Inside a vehicle's cabinet, two roller decks hang between two upright frames. Each frame has a pair of 25 mm square steel tubes, with centres 405 mm apart, and needs a rail at the foot and one at the head; one piece should serve for both. The uprights stand on the foot rail and are welded to it. The head rail is welded across their outer faces. Measured from the middle between the uprights, the aluminium plate below has M8 threads at 50 and 150 mm to each side, and the frame must come off it again. A frame carries 450 N downward, and a tote that hits its stop pushes with 300 N along the rail, 550 mm above it. Allow for 400 rails a year.

I use the same 25 x 25 x 2 mm S235 tube as the uprights, so the walls line up at the welds. It is sawn to 405 + 25 = 430 mm, which ends flush with the uprights' outer faces.

A screw through the whole tube would crush it. So the lower wall has 9 mm holes at the four threads, and the upper wall has 18 mm holes above them. The screw head and its washer pass through and clamp the lower wall alone.

The push along the rail makes 300 × 0.55 = 165 N m, which lifts one upright with 165 / 0.405 = 407 N. The upright stands 52.5 mm beyond the last screw, so the drilled section there sees 21 N m from that pull, or about 39 MPa. The frame has no brace, so the welded uprights also bend the rail. At worst each takes its half of the push alone: 150 × 0.55 = 83 N m, or about 150 MPa in the same section, against a yield strength of 235 MPa. Head rails have the same holes and leave them empty, so there is one piece to saw, drill and stock.

The part in FreeCAD (millimetres):

```python
"""Ladder rail.

It runs along z from a sawn end at z = 0, so the middle between the uprights is at z = 215. Its upper wall is toward +y.
UPRIGHT_Y is measured from the vehicle's middle; only the distance between the two counts here.
"""

import FreeCAD as App
import Part
from FreeCAD import Vector

CLEAR = {3: 3.4, 4: 4.5, 5: 5.5, 6: 6.6, 8: 9, 10: 11}
ACCESS = {6: 12, 8: 18}  # through a tube's near wall, so that a screw bears on the far one
TUBE = 25
TUBE_T = 2
UPRIGHT_Y = (-190, 215)
FOOT_BOLTS = (-150, -50, 50, 150)


def holes(d, points, y=0, depth=1000):
    """Holes through the piece at points of (x, z), or to a depth on both sides of the plane at that y."""
    return [Part.makeCylinder(d / 2, 2 * depth, Vector(x, y - depth, z), Vector(0, 1, 0)) for x, z in points]


LADDER_L = UPRIGHT_Y[1] - UPRIGHT_Y[0] + TUBE


def rounded_bar(width, radius, length):
    bar = Part.makeBox(width, width, length, Vector(-width / 2, -width / 2, 0))
    return bar.makeFillet(radius, [e for e in bar.Edges if e.BoundBox.ZLength > length / 2])


def make_tube(length):
    outer = rounded_bar(TUBE, TUBE_T + 1, length)
    inner = rounded_bar(TUBE - 2 * TUBE_T, 1, length)
    return outer.cut(inner)


part = make_tube(LADDER_L)
part = part.cut(holes(CLEAR[8], [(0, LADDER_L / 2 + y) for y in FOOT_BOLTS]))
part = part.cut(holes(ACCESS[8], [(0, LADDER_L / 2 + y) for y in FOOT_BOLTS], TUBE / 2, 4))

result = part.removeSplitter()
Part.show(result)
```
